- Holds the right-hand buffer, seen from the hoist, at each end of a crane girder, where the hoist's travel ends.
- Datums: girder's centreline, top of its bottom flange, back face of the buffer.
- Buffer: Ø125 × 100 long, axis 240 out and 82 above the flange. Its M12 stud is 38 long.
- Flange: 500 wide at one end of the girder, 720 at the other, with two M12 threads 222 out, 50 and 95 behind the buffer's back face.
- Room sideways: from the girder's web at 170 to bolt sleeves at 290.
- Load: hoist and load, 6,200 kg at 0.333 m/s, meet two buffers. That is 344 J, or 172 J each. If a buffer gives by 50 mm, it pushes with 2 × 172/0.05 = 6.9 kN.
- Dry, dusty hall. 600 a year.

A buffer has to be held 82 mm above a flange against 6.9 kN. Rolled angle, 120 × 120 × 15, already has the shape: an 80 mm length is sawn off and drilled, with no weld at the corner where it bends.

The foot points away from the hoist, so the push presses its far end down and the two bolts hold its front. The worst section is the foot at the front bolt's hole: 6,900 × 74.5/(66.5 × 15²/6) = 206 N/mm². S355 leaves a factor of 1.7.

The buffer's hole lies 18 mm to the right of the bracket's middle. With the foot's bolts on the buffer's line, 240 out, an M12 thread would have only 4 mm of the narrower flange beside it. At 222 it has 22 mm. The bolts stand one behind the other, 45 mm apart, and so also resist the twist from this offset. All three holes are 13.5 mm.

The part in CadQuery (millimetres):

```python
"""Right stop bracket.

x runs back from the buffer's back face, y up from the flange's top, and z outward from the bracket's middle, 222 from the girder's centreline.
Sizes that end in _H are heights above the rail that the crane runs on.
"""

import cadquery as cq

BEAM_TOP_H = 330
JOINT_T = 40
FLANGE_H = BEAM_TOP_H + JOINT_T  # the trolley's running face
STOP_X, STOP_H = 240, 452
STOP_ANGLE, STOP_ANGLE_T, STOP_ANGLE_W, STOP_ANGLE_X = 120, 15, 80, 222
STOP_BOLTS = (50, 95)  # behind the bracket's face


def angle_section(leg, wall):
    return cq.Workplane("XY").polyline(
        [(0, 0), (leg, 0), (leg, wall), (wall, wall), (wall, leg), (0, leg)]
    ).close()


hand = 1

bolt_holes = (
    cq.Workplane("XZ")
    .pushPoints([(back, 0) for back in STOP_BOLTS])
    .circle(13.5 / 2)
    .extrude(-STOP_ANGLE_T)
)
stop_hole = (
    cq.Workplane("YZ")
    .center(STOP_H - FLANGE_H, hand * (STOP_X - STOP_ANGLE_X))
    .circle(13.5 / 2)
    .extrude(STOP_ANGLE_T)
)

result = (
    angle_section(STOP_ANGLE, STOP_ANGLE_T)
    .extrude(STOP_ANGLE_W / 2, both=True)
    .cut(bolt_holes)
    .cut(stop_hole)
)
```
